- Top plate of a welded bracket that hangs a 5 kg laser head from a robot's tool flange.
- Datum: centre of the flange face; the head hangs towards −y.
- Flange, 80 mm across: four M6 threads on a 63 mm circle at 45°, a recess 40 H7 and 6 mm deep, a 6 mm diamond pin at (31.5, 0).
- Under the plate, welded on: an upright, 54 mm wide, from y −146 to −156, and a web 8 mm thick on the centreline from y −66 on.
- A lamp with an M8 stud stands at (19, −126).
- Bending up to 107 N m, the wrist drive's peak.
- The head must come back to the same place after removal; 200 a year.

Location decides the process. The plate needs a spigot for the 40 mm recess, and a ring added later would shift in welding. So plate and spigot are milled from one piece of 6061-T6. The spigot is 39.96 mm across and 5 mm high, and can't touch bottom in the 6 mm recess. With the 6 mm pin hole it brings the head back to its place.

The plate is 10 mm thick. Between flange and web it works alone, 73 mm wide at the web: 107,000 / (73 × 10² / 6) = 88 MPa. Welded 6061 keeps roughly 115 MPa beside the seam, so this holds, and a thinner plate of 8 mm would reach 137.

The outline wraps the flange at radius 40 and tapers to 64 mm at the front, which leaves 5 mm on each side of the upright for its fillet. Four 6.6 mm holes take the flange screws from below, and one of 8.5 mm the lamp.

CAD program (build123d, mm):

```python
"""Bracket top."""

import math
from typing import NamedTuple
from build123d import *

CENTRE = [(0, 0)]
PITCH = {3: 0.5, 4: 0.7, 5: 0.8, 6: 1, 8: 1.25, 10: 1.5, 12: 1.75, 16: 2, 20: 2.5}
CLEARANCE = {3: 3.4, 4: 4.5, 5: 5.5, 6: 6.6, 8: 9, 10: 11, 12: 13.5, 16: 18}
COUNTERBORE = {3: 6.5, 4: 8, 5: 10, 6: 11, 8: 15, 10: 18, 12: 20, 16: 26}
DRILL_POINT = 0.5 / math.tan(math.radians(70))


class Bore(NamedTuple):
    """A round cut along an axis from its mouth to its floor. how: mill, fit, drill, tap or chamfer; cored: the hole that is there already; lead: its chamfer."""

    axis: str
    mouth: float
    floor: float
    d: float
    spots: list = CENTRE
    how: str = "mill"
    cored: float = 0
    lead: float = 0
    pitch: float = 0


class Pocket(NamedTuple):
    """A flat-bottomed cut inside the outline round some circles (u, v, radius). lead: its chamfer."""

    axis: str
    mouth: float
    floor: float
    circles: list
    lead: float = 0


class Screws(NamedTuple):
    """Like screws along an axis: the heads bear at head, and the thread begins at face. sunk: the counterbore's depth; through: the thickness of a plate that is tapped through; washer: its d and thickness."""

    axis: str
    head: float
    face: float
    spots: list
    size: int
    length: int
    sunk: float = 0
    through: float = 0
    kind: str = "ISO4762"
    washer: tuple = (0, 0)

    @property
    def out(self):
        return math.copysign(1, self.head - self.face)

    @property
    def seat(self):
        return self.head - self.out * self.washer[1]

    @property
    def depth(self):
        pitch = PITCH[self.size]
        return self.through + 2 * pitch if self.through else math.ceil(self.length - abs(self.head - self.face) + 1.5 * pitch)


def at(axis, level, spot=(0, 0)):
    """The point at that level along an axis. A spot is (y, z) across X, (x, z) across Y and (x, y) across Z."""
    u, v = spot[:2]
    return Vector({"X": (level, u, v), "Y": (u, level, v), "Z": (u, v, level)}[axis])


def facing(axis, level, spot=(0, 0), way=1):
    """The place there whose z runs along the axis, or against it."""
    return Plane(at(axis, level, spot), x_dir=at(axis, 0, (1, 0)), z_dir=at(axis, way)).location


def polar(radius, angle, centre=(0, 0)):
    return (centre[0] + radius * math.cos(math.radians(angle)), centre[1] + radius * math.sin(math.radians(angle)))


def circle_of(count, d, start=0, centre=(0, 0)):
    return [polar(d / 2, start + 360 * k / count, centre) for k in range(count)]


def inset(circles, by):
    return [(u, v, r - by) for u, v, r in circles]


def belt(circles):
    """Each of these circles, listed anticlockwise, with the angles at which a belt round them meets and leaves it."""
    normals = [math.degrees(math.atan2(b[1] - a[1], b[0] - a[0]) - math.acos((a[2] - b[2]) / math.dist(a[:2], b[:2]))) for a, b in zip(circles, circles[1:] + circles[:1])]
    return [(circle, normals[k - 1], normals[k - 1] + (normals[k] - normals[k - 1]) % 360) for k, circle in enumerate(circles)]


def outline(circles, axis="Z", level=0):
    """The wire that such a belt makes."""
    if len(circles) == 1:
        return Wire.make_circle(circles[0][2], Plane(facing(axis, level, circles[0])))
    arcs = [[at(axis, level, polar(c[2], angle, c)) for angle in (start, (start + end) / 2, end)] for c, start, end in belt(circles)]
    return Wire([edge for arc, after in zip(arcs, arcs[1:] + arcs[:1]) for edge in (Edge.make_three_point_arc(*arc), Edge.make_line(arc[2], after[0]))])


def prism(circles, axis, start, end, mode=Mode.ADD):
    extrude(Face(outline(circles, axis, start)), end - start, dir=at(axis, 1), mode=mode)


def discs(d, axis, start, end, spots=CENTRE, mode=Mode.ADD):
    add([Solid.make_cylinder(d / 2, abs(end - start), Plane(facing(axis, min(start, end), s))) for s in spots], mode=mode)


def spun(profile, axis="Z", spot=(0, 0)):
    wire = Wire.make_polygon([at(axis, level, (spot[0] + r, spot[1])) for r, level in profile])
    return Solid.revolve(Face(wire), 360, Axis(at(axis, 0, spot), at(axis, 1)))


def cleared(*sets):
    sunk = [Bore(s.axis, s.seat + s.out * s.sunk, s.seat, max(COUNTERBORE[s.size], s.washer[0] + 1), s.spots) for s in sets if s.sunk]
    return sunk + [Bore(s.axis, s.seat, s.face - s.out * 0.5, CLEARANCE[s.size], s.spots, "drill") for s in sets]


def cut(features, place=Location()):
    """Takes bores and pockets, drawn at that place, out of the part that is being built, one after the other."""
    for f in features:
        if isinstance(f, Pocket):
            tools = [Solid.extrude(Face(outline(f.circles, f.axis, f.floor)), at(f.axis, f.mouth - f.floor))]
            if f.lead:
                tools.append(Solid.make_loft([outline(inset(f.circles, -f.lead), f.axis, f.mouth), outline(f.circles, f.axis, f.mouth - math.copysign(f.lead, f.mouth - f.floor))], True))
        else:
            r, way = f.d / 2, math.copysign(1, f.mouth - f.floor)
            mouth = [(r, f.mouth - way * f.lead), (r + f.lead, f.mouth)] if f.lead else [(r, f.mouth)]
            tools = [spun([(0, f.floor - way * f.d * DRILL_POINT * (f.how == "drill")), (r, f.floor), *mouth, (0, f.mouth)], f.axis, spot) for spot in f.spots]
        add([tool.moved(place) for tool in tools], mode=Mode.SUBTRACT)


TOOL_BOLTS, TOOL_PILOT, TOOL_PIN = circle_of(4, 63, 45), 40, (0, 31.5)
MAIN_BLOCK = ((-26, 26), (-212, -156), (-112, 8))
BRACKET_T, BRACKET_FRONT = 10, MAIN_BLOCK[1][1]
BRACKET_SCREWS = Screws("Z", -BRACKET_T, 0, TOOL_BOLTS, 6, 20)
LAMP_SPOT = (19, -126)
PIN_D = 6
BRACKET_TOP = [(0, 0, 40), (-26, BRACKET_FRONT + 6, 6), (26, BRACKET_FRONT + 6, 6)]
BRACKET_TOP_CUTS = [*cleared(BRACKET_SCREWS._replace(head=0.5, face=-BRACKET_T)), Bore("Z", 0, -BRACKET_T - 1, PIN_D, [TOOL_PIN[::-1]], "fit"), Bore("Z", 0, -BRACKET_T - 1, 8.5, [LAMP_SPOT], "drill")]
BRACKET_SPIGOT, BRACKET_SPIGOT_D = 5, TOOL_PILOT - 0.04

with BuildPart() as piece:
    prism(BRACKET_TOP, "Z", -BRACKET_T, 0)
    discs(BRACKET_SPIGOT_D, "Z", 0, BRACKET_SPIGOT)
    cut(BRACKET_TOP_CUTS)

result = piece.part
```
